The rotor of our servo motor carries sixteen flat-bottomed magnets, 22 wide and 7 thick, in two rows of eight. Their undersides lie 28.5 mm from the axis; they are glued, then banded. Please design the core's sheet.

Each row has its own pack, 40 mm long. The stator has twelve slots, so the rows must sit 7.5 degrees apart to cancel cogging. I'd like to pay for one tool only.

The packs are pressed onto a knurled 36 mm seat with a keyway 4 wide and 1.8 deep. Peak torque is 23.3 N m, top speed 3,000 rpm. Each pack must leave the press as one piece. A separate end sheet closes it, which leaves 158 of yours per motor: 1,264,000 a year.

One tool for two rows means that the sheet has to work both ways round. I put the poles 3.75 degrees off the key tab. Set back to back on the same keyway, two like packs then stand 7.5 degrees apart.

The sheet is 0.5 mm electrical steel from a progressive die, 63 mm across. Eight flats at 28.45 mm leave 0.05 for glue. Between them stand ribs about 1 mm high, which place the magnets sideways with 0.05 on each side.

The bore is 35.96, a press fit on the seat. Its tab is 3.9 wide and reaches 1.5 into the keyway, clear of the floor. Four half-sheared pegs on a 48 circle lock the sheets together. Eight 4 mm holes lie on the same circle, between the poles.

CAD program (build123d, mm):

```python
"""Rotor lamination."""

import math
from build123d import *

SHRINK = 0.04
SHEET = 0.5
LOCK_D = 2
LOCK_H = 0.25
LOCK_GRIP = 0.02
POLES = 8
SKEW = 7.5
ROTOR_D = 72
BAND_T = 0.5
MAGNET_T = 7
MAGNET_W = 22
MAGNET_SEAT = ROTOR_D / 2 - BAND_T - MAGNET_T
GLUE_LINE, CORE_D, CORE_HOLE_D, CORE_HOLE_PCD = 0.05, 63, 4, 48
CORE_TAB_W = 3.9
CORE_TAB_H = 1.5
CORE_TAB_R = 0.3
CORE_SEAT_D = 36
LOW = (Align.CENTER, Align.CENTER, Align.MIN)


def polar(radius, angle):
    return radius * math.cos(math.radians(angle)), radius * math.sin(math.radians(angle))


def ring_of(pcd, angles):
    return [polar(pcd / 2, a) for a in angles]


def on_face(places, z):
    return Locations(*[(x, y, z) for x, y in places])


POLE_ANGLES = [SKEW / 2 + k * 360 / POLES for k in range(POLES)]
CORE_HOLES = ring_of(CORE_HOLE_PCD, [a + 180 / POLES for a in POLE_ANGLES])
ROTOR_LOCKS = ring_of(CORE_HOLE_PCD, POLE_ANGLES[1::2])


def rotor_bore():
    """With the tab that runs in the shaft's keyway."""
    with BuildSketch() as bore:
        Circle((CORE_SEAT_D - SHRINK) / 2)
        with Locations((0, CORE_SEAT_D / 2)):
            RectangleRounded(CORE_TAB_W, 2 * CORE_TAB_H, CORE_TAB_R, mode=Mode.SUBTRACT)
    return bore.sketch


def rotor_outline():
    """A flat for each magnet, with a locating rib between two."""
    with BuildSketch() as outline:
        Circle(CORE_D / 2)
        with PolarLocations(MAGNET_SEAT - GLUE_LINE + MAGNET_T / 2, POLES, start_angle=POLE_ANGLES[0]):
            Rectangle(MAGNET_T, MAGNET_W + 2 * GLUE_LINE, mode=Mode.SUBTRACT)
        add(rotor_bore(), mode=Mode.SUBTRACT)
        with Locations(*CORE_HOLES):
            Circle(CORE_HOLE_D / 2, mode=Mode.SUBTRACT)
    return outline.sketch


outline = rotor_outline()
locks = ROTOR_LOCKS
end = False

with BuildPart() as sheet:
    extrude(outline, amount=SHEET)
    with Locations(*locks):
        Cylinder(LOCK_D / 2, SHEET if end else LOCK_H, align=LOW, mode=Mode.SUBTRACT)
    if not end:
        with on_face(locks, SHEET):
            Cylinder((LOCK_D + LOCK_GRIP) / 2, LOCK_H, align=LOW)

result = sheet.part
```
